A thin cup with 200 outer teeth, module 0.4 and tip diameter 82.5, is sprung outward by 0.38 mm at two opposite places and must roll inside this fixed gear, creeping two teeth a turn without backlash. The gear seats in a housing; that seat is the datum. There a Ø108 bore reaches 8 mm back, a Ø87.6 opening runs 5.5 mm forward, and sixteen M5 threads, 5.5 mm deep, lie on Ø96. The cup's toothed band runs from 5.5 mm in front to 11.5 mm behind. A motor adapter with a Ø108 bore, 11.8 mm deep from the datum, is centred on the gear's rear end. The gear holds 285 Nm, in grease, and 600 are needed a year.

Creeping two teeth against 200 takes 202 spaces. They are shaped to the path of the sprung teeth: 0.82 mm wide at the Ø82.44 tips, 0.65 at Ø82.64 and 0.32 at Ø83.6, with the tips relieved so that loaded teeth enter clear. The cup's teeth stand 0.41 mm deep in them.

Ductile iron from continuous-cast tube suits the fine broached teeth. The outside is ground true to the teeth, to Ø107.97; it centres the gear in the housing, and the motor adapter on the gear.

To meet the cup's band, the gear is 16 mm wide. Its front 4.5 mm is a Ø87 nose inside the housing's opening. Sixteen M5 screws at 9.5 kN hold 16 × 9,500 × 0.15 × 0.048 = 1,090 Nm by friction. Their heads are sunk level with the rear face, so the adapter can close over them.

The part in CadQuery (millimetres):

```python
"""Ring gear, about the z axis. z runs toward the motor; the seat in the housing, the datum, is at z = 48.5."""

import math
import cadquery as cq

C03, C05 = 0.3, 0.5
R04 = 0.4
CLEARANCE = {2.5: 2.9, 4: 4.5, 5: 5.5, 6: 6.6}
CUP_TEETH = 200
RING_TEETH = CUP_TEETH + 2
MOUTH_Z = 60
RING_SPACE = [(82.44, 0.82), (82.64, 0.65), (83.6, 0.32)]
RING_TIP_D = RING_SPACE[0][0]
GEAR_D, GEAR_Z, GEAR_NOSE_D, GEAR_NOSE_Z = 108, 48.5, 87, 44
GEAR_SLIP = 0.03  # off the ring gear's pilot, which centres it in the housing and the adapter on it
GEAR_SCREWS = 16
GEAR_SCREW_START = 11.25
GEAR_PCD = 96
GEAR_SCREW_M = 5
GEAR_SCREW_Z, GEAR_POCKET_D = 55, 9


def spaced(count, start=0):
    return [start + 360 * k / count for k in range(count)]


def on_circle(pcd, angles):
    return [(pcd / 2 * math.cos(math.radians(a)), pcd / 2 * math.sin(math.radians(a))) for a in angles]


def ring_gear_outline():
    """The corners of the ring gear's 202 tooth spaces."""
    flank = [(d, math.degrees(width / d)) for d, width in RING_SPACE]
    corners = [*[(d, -a) for d, a in flank], *reversed(flank)]
    return [on_circle(d, [middle + a])[0] for middle in spaced(RING_TEETH) for d, a in corners]


GEAR_SCREW_PLACES = on_circle(GEAR_PCD, spaced(GEAR_SCREWS, GEAR_SCREW_START))

tip_r = RING_TIP_D / 2
nose_r = GEAR_NOSE_D / 2
pilot_r = (GEAR_D - GEAR_SLIP) / 2

blank = (
    cq.Workplane("XZ")
    .moveTo(tip_r + C03, GEAR_NOSE_Z)
    .lineTo(nose_r - C05, GEAR_NOSE_Z)
    .lineTo(nose_r, GEAR_NOSE_Z + C05)
    .lineTo(nose_r, GEAR_Z - R04)
    .tangentArcPoint((nose_r + R04, GEAR_Z), relative=False)
    .lineTo(pilot_r - C05, GEAR_Z)
    .lineTo(pilot_r, GEAR_Z + C05)
    .lineTo(pilot_r, MOUTH_Z - C05)
    .lineTo(pilot_r - C05, MOUTH_Z)
    .lineTo(tip_r + C03, MOUTH_Z)
    .lineTo(tip_r, MOUTH_Z - C03)
    .lineTo(tip_r, GEAR_NOSE_Z + C03)
    .close()
    .revolve(360, (0, 0, 0), (0, 1, 0))
)

tooth_spaces = (
    cq.Workplane("XY", origin=(0, 0, GEAR_NOSE_Z))
    .polyline(ring_gear_outline())
    .close()
    .extrude(MOUTH_Z - GEAR_NOSE_Z)
)

gear = (
    blank.cut(tooth_spaces)
    .copyWorkplane(cq.Workplane("XY", origin=(0, 0, MOUTH_Z)))
    .pushPoints(GEAR_SCREW_PLACES)
    .cboreHole(CLEARANCE[GEAR_SCREW_M], GEAR_POCKET_D, MOUTH_Z - GEAR_SCREW_Z)
)

result = gear
```
